- We need 60,000 rims a year for the driven front wheels of a 13 kg robotic mower.
- Datum: centre of the wheel's outer face; z points outward along the axle.
- Hub: a sintered steel part, barrel 18 mm thick from z −25 to −11, with a flange 34 mm across and 4 mm thick, centred at z −18.4. The flange has twelve notches, 3 mm wide and 4 mm deep. The wheel nut clamps this hub on the axle.
- Tyre: a soft band 42 mm wide, on a radius of 92 mm.
- Wheel cover: five bosses for 2.9 mm screws, on a radius of 62 mm, ending at z −17; the screws come from the inner side.
- The suspension arm's nose, 33 mm thick, reaches out to z −28.
- Loads: 8 N m peak torque; in a jolt 120 N radially and 60 N sideways at the tread.
- Wet grass, sun on the edges, frost in storage.

The torque has to pass from steel into plastic, so I mould the rim round the hub. At 8 N m each of the twelve notches carries 8,000 / (12 × 15) = 44 N on 4 × 4 mm, about 3 MPa, which glass-filled polypropylene holds easily. The nut's clamping force stays in the steel.

A web of 2.8 mm joins hub and band. Round the flange it thickens to 7.6 mm, which leaves 1.8 mm of plastic on each side of the steel.

Ten ribs of 2 mm stiffen the web against sideways loads and reach 14 mm behind it. They start at a radius of 22 mm, outside the arm's nose. Nearer the axle, low ribs end at z −24.7, 3.3 mm short of it.

The five screw holes lie midway between ribs, so that a driver gets in. The band tapers slightly both ways from the web, where the mould parts.

The part in CadQuery (millimetres):

```python
"""Rim."""

import math
import cadquery as cq

WALL = 2.8
SMALL_CLEAR_D = 3.3
WHEEL_W = 42
RIM_R = 92
SPOKES = 5
POCKET_ANGLE = 65
RIM_WEB = -17  # outer face of the rim's web, from the wheel's face
RIM_HUB, HUB_R, HUB_FLANGE, HUB_KEYS = (-25, -11), 9, (17, 4), (12, 3, 4)  # the steel hub: ends, radius, its flange's radius and thickness, count, width and depth of the notches
COVER_SCREW_R = 62


def slope(degrees):
    return math.tan(math.radians(degrees))


def taper(x0, x1, width, root, tip, draft):
    """A drafted rib along X that narrows from its root to its tip."""
    inset = abs(tip - root) * slope(draft)
    return (
        cq.Workplane("XY", origin=((x0 + x1) / 2, 0, root))
        .rect(x1 - x0, width)
        .workplane(offset=tip - root)
        .rect(x1 - x0 - 2 * inset, width - 2 * inset)
        .loft(ruled=True)
    )


def hub_outline(z0, z1):
    count, width, depth = HUB_KEYS
    notches = (
        cq.Workplane("XY", origin=(0, 0, z0))
        .polarArray(HUB_FLANGE[0] + (3 - depth) / 2, 0, 360, count)
        .rect(depth + 3, width)
        .extrude(z1 - z0)
        .edges("|Z")
        .fillet(1)
    )
    return cq.Workplane("XY", origin=(0, 0, z0)).circle(HUB_FLANGE[0]).extrude(z1 - z0).cut(notches)


def hub_blank():
    middle, half = RIM_WEB - WALL / 2, HUB_FLANGE[1] / 2
    barrel = cq.Workplane("XY", origin=(0, 0, RIM_HUB[0])).circle(HUB_R).extrude(RIM_HUB[1] - RIM_HUB[0])
    return barrel.union(hub_outline(middle - half, middle + half))


web, hub0, inner, boss, rise = RIM_WEB, RIM_HUB[0], RIM_R - WALL, HUB_FLANGE[0] + 2, HUB_FLANGE[1] / 2 + 1.8 - WALL / 2

rim = (
    cq.Workplane("XZ")
    .polyline([
        (0, web - WALL - rise), (boss - 1, web - WALL - rise), (boss, web - WALL), (inner, web - WALL),
        (inner + 0.4, -WHEEL_W), (RIM_R - 0.3, -WHEEL_W), (RIM_R, web - WALL), (RIM_R - 0.2, 0),
        (inner + 0.2, 0), (inner - 0.1, web), (boss, web), (boss - 1, web + rise), (0, web + rise),
    ])
    .close()
    .revolve(360, (0, 0, 0), (0, 1, 0))
)

outer_rib = taper(22, inner + 1, 2, web - 1, web - 17, 0.6)
inner_rib = taper(8, 23, 1.6, web - 1, hub0 + 0.3, 0.6)  # low enough to pass the swing arm's nose
for rib in (outer_rib, inner_rib):
    for k in range(2 * SPOKES):
        rim = rim.union(rib.rotate((0, 0, 0), (0, 0, 1), POCKET_ANGLE + 18 + 36 * k))

cover_screws = (
    cq.Workplane("XY", origin=(0, 0, web - 4))
    .polarArray(COVER_SCREW_R, POCKET_ANGLE + 180 / SPOKES, 360, SPOKES)
    .circle(SMALL_CLEAR_D / 2)
    .extrude(5)
)

result = rim.cut(hub_blank()).cut(cover_screws)
```
